This part turns a frameless motor kit into a motor that bolts to a gearbox, inside the wheel drive of a patrol robot. Behind the gearbox's mounting face, which is the datum, come a ball bearing 28 mm across from 2 to 10 mm, and a steel stator 70 mm across from 19.5 to 37.5 mm, with windings 66 mm across that stand 5 mm out at both ends. At 48 mm an end shield closes the motor, with a 70 mm pilot 2 mm long and four M3 screws on a 77 mm circle. The gearbox has a 50 mm pilot bore and four M4 screws on a 70 mm circle. There is room for 82 mm across over the first 18 mm, and 86 mm beyond. The motor gives 3.5 N m at its peak and may reach 80 °C; the air gap round its rotor is only 0.6 mm. Needed: 120 a year.

With a 0.6 mm air gap, the bearing and the stator must share one axis. The housing is therefore open at the rear, and the seats for bearing, stator and end shield are all bored in one chucking from 6061 bar.

The stator is held by shrinkage, which needs no screws in a thin wall. Its seat is 0.09 mm under size. Heated by 130 °C the bore grows 0.2 mm and the stator drops in against a shoulder. At 80 °C aluminium has outgrown steel by 70 mm × 11 millionths × 60 = 0.05 mm, so about 0.04 mm of grip remains.

The bearing sits in retaining compound with a 0.012 mm gap all round.

Outside, the housing is 80 mm across for the first 22 mm and 84 mm behind. The larger part leaves 2 mm of metal on each side of the M3 threads. The front web is 13 mm thick, enough for blind M4 threads 9.5 mm deep, and a 2.5 mm pilot centres the gearbox.

CAD program (build123d, mm):

```python
"""Motor housing."""

import functools
import math
from build123d import *

PITCH = {3: 0.5, 4: 0.7, 5: 0.8, 6: 1, 8: 1.25, 10: 1.5}
TAP_DRILL = {3: 2.5, 4: 3.3, 5: 4.2, 6: 5, 8: 6.8}
MOTOR_PILOT = 50
MOTOR_PCD = 70
MOTOR_STEP = -22
MOTOR_END = -48
SHIELD_PCD = 77
STATOR_D = 70
STACK = 18
STACK_Z = -19.5
MOTOR_BEARING_Z = (-10, -54.5)
FIT, BOND, SHRINK = 0.015, 0.012, 0.045  # on the radius: a pilot's clearance, the gap for a bearing's retaining compound, the stator's shrink fit
MOTOR_SHAPE = [(STATOR_D / 2 + 0.025, MOTOR_END, 0.5), (42, MOTOR_END, 0.5), (42, MOTOR_STEP, 0.5), (40, MOTOR_STEP), (40, 0, 0.5), (MOTOR_PILOT / 2 - FIT, 0), (MOTOR_PILOT / 2 - FIT, 2.5, 0.5), (11.5, 2.5),
               (11.5, MOTOR_BEARING_Z[0] + 8), (14 + BOND, MOTOR_BEARING_Z[0] + 8), (14 + BOND, -13, 0.5), (33.8, -13), (33.8, STACK_Z),
               (STATOR_D / 2 - SHRINK, STACK_Z), (STATOR_D / 2 - SHRINK, STACK_Z - STACK - 1), (STATOR_D / 2 + 0.025, STACK_Z - STACK - 2)]
DOWN = (Align.CENTER, Align.CENTER, Align.MAX)


def polar(radius, angle):
    return radius * math.cos(math.radians(angle)), radius * math.sin(math.radians(angle))


def circle_of(diameter, count, start=0):
    return [polar(diameter / 2, start + 360 * k / count) for k in range(count)]


def at(points, z):
    return [Pos(x, y, z) for x, y in points]


def chamfered(shape):
    """The points of a half section, with its chamfers cut."""
    points = []
    for k, corner in enumerate(shape):
        here = Vector(*corner[:2])
        ends = [Vector(*shape[(k + way) % len(shape)][:2]) for way in (-1, 1)]
        cut = [here + (end - here).normalized() * corner[2] for end in ends] if len(corner) > 2 else [here]
        points += [(p.X, p.Y) for p in cut]
    return points


def half_section(shape):
    with BuildSketch(Plane.XZ) as section:
        with BuildLine():
            Polyline(*chamfered(shape), close=True)
        make_face()
    return section.sketch


def drill_depth(d, depth):
    """How deep the tap drill's full diameter goes for a blind thread."""
    return depth + 2.5 * PITCH[d]


@functools.cache
def tapped(d, depth):
    """A blind tapped hole from z = 0 downward."""
    with BuildPart(mode=Mode.PRIVATE) as hole:
        Cylinder(d / 2, depth, align=DOWN)
        Cylinder(TAP_DRILL[d] / 2, drill_depth(d, depth), align=DOWN)
    return hole.part


MOTOR_SCREWS = circle_of(MOTOR_PCD, 4, 45)
SHIELD_SCREWS = circle_of(SHIELD_PCD, 4, 45)
MOTOR_THREAD = 9.5
SHIELD_THREAD = 8.5

with BuildPart() as housing:
    revolve(half_section(MOTOR_SHAPE), Axis.Z)
    with Locations(*MOTOR_SCREWS):
        add(tapped(4, MOTOR_THREAD), mode=Mode.SUBTRACT)
    with Locations(*[p * Rot(180, 0, 0) for p in at(SHIELD_SCREWS, MOTOR_END)]):
        add(tapped(3, SHIELD_THREAD), mode=Mode.SUBTRACT)

result = housing.part
```
